A thin steel tube between two plates measures torque by its twist. Strain gauges and fine wires lie on its waist and need a guard that doesn't disturb the reading.

Sizes from the rear plate's face, along the tube's axis:
- 0 to 7 mm: collar, 37.96 mm diameter, with a notch 6 mm wide through which the wires leave into the rear plate.
- 7 to 37 mm: gauged waist, 27 mm diameter.
- 37 to 45 mm: front collar, 37.4 mm, with a 35.5 × 1.5 O-ring in a groove at 40 mm.
- 45 mm: front plate.

The guard must carry no torque from one end to the other. Neighbouring tools limit it to 48 mm outside. It has to keep out dust and survive knocks from sockets and keys. 300 a year.

A rigid guard fixed at both ends would take part of the torque, so this one is fixed at the rear only. Its 38 mm bore fits the rear collar with 0.04 mm of clearance, right for a bonded joint. It clears the front collar by 0.3 mm a side, where the O-ring closes the gap and gives way as the tube twists.

The length is 44.5 mm, which leaves 0.5 mm to the front plate. At 43 mm outside, the wall is 2.5 mm: stiff enough against knocks and well inside the room. Aluminium 6061 is light and turns cleanly. The piece is turned from tube, parted off and polished, with a 0.5 mm chamfer in the bore to lead it over the O-ring.

The part in CadQuery (millimetres):

```python
"""Sleeve."""

import cadquery as cq

EDGE = 0.3  # chamfer at a turned corner, unless its step gives another
NOSE_R = 21.5
NECK_L = 45
COLLAR_D = 38

result = (
    cq.Workplane("XY")
    .circle(NOSE_R)
    .extrude(NECK_L - 0.5)
    .faces("<Z or >Z")
    .edges()
    .chamfer(EDGE)
    .faces(">Z")
    .workplane()
    .hole(COLLAR_D)
    .edges(cq.selectors.RadiusNthSelector(0))
    .chamfer(0.5)
)
```
